- Part of a slipping clutch in a toy: it turns with a spindle, backs the clutch's spring and runs in the gearbox. 400,000 a year.
- Datum: underside of the spindle's head; distances run along the spindle, in mm.
- Spindle: 3 thick, knurled from 1.5 to 10.5; head 6.4 across.
- Crown gear: from 0 to 2.5, bore 4.82. It must turn freely when the clutch slips.
- Spring: from 2.5 to 8, 6.8 outside and at least 5.2 inside, pushing with up to 14 N.
- Gearbox: a shelf ends at 7.95, with a 7.3 hole for the spring. A wall lies from 9.5 to 11.5, with a 5.65 bore. The room between them is 10.4 wide.
- Load: a 90 N pull on the spindle, away from its head. Up to 1,125 rpm, greased.

Three jobs follow one another along the spindle, and one acetal moulding does them all.

The first 8 mm are a barrel that carries the crown gear. It tapers from 4.8 to 4.7 mm, so it leaves the mould and, before it is pressed on, gives the gear at least 0.1 mm of play. The spindle is 0.04 mm thicker than the bore and swells the barrel by about 0.03 mm. That leaves about 0.07 mm, and the gear still turns freely.

A collar 9 mm across and 1.3 mm thick backs the spring. It also lies between shelf and wall with little end play, so the gearbox holds the spindle both ways.

The last 2.2 mm are a 5.5 mm journal in the wall's bore.

In a 90 N pull the spindle's head pushes on the barrel's end, so the press fit isn't loaded. The collar bears on the wall with 90 / 38.6 = 2.3 MPa. The 2.96 mm bore grips the knurl and turns the sleeve with the spindle.

The model, in FreeCAD:

```python
"""Clutch sleeve."""

import math
import FreeCAD as App
import Part
from FreeCAD import Vector

SLEEVE_D, SLEEVE_L, COLLAR_D, COLLAR_T, JOURNAL_D, JOURNAL_L = 4.7, 8, 9, 1.3, 5.5, 2.2
SPINDLE_BORE = 2.96


def post(d, z0, z1, draft=0):
    length = abs(z1 - z0)
    start, direction = Vector(0, 0, z0), Vector(0, 0, 1 if z1 > z0 else -1)
    if draft:
        end_r = d / 2 - length * math.tan(math.radians(draft))
        return Part.makeCone(d / 2, end_r, length, start, direction)
    return Part.makeCylinder(d / 2, length, start, direction)


def make_clutch_sleeve():
    sleeve = post(SLEEVE_D + 0.12, SLEEVE_L, 0, 0.55)
    collar = post(COLLAR_D, SLEEVE_L, SLEEVE_L + COLLAR_T)
    journal = post(JOURNAL_D, SLEEVE_L + COLLAR_T, SLEEVE_L + COLLAR_T + JOURNAL_L)
    sleeve = sleeve.multiFuse([collar, journal]).removeSplitter()
    return sleeve.cut(post(SPINDLE_BORE, -1, 15)).removeSplitter()


result = make_clutch_sleeve()
Part.show(result)
```
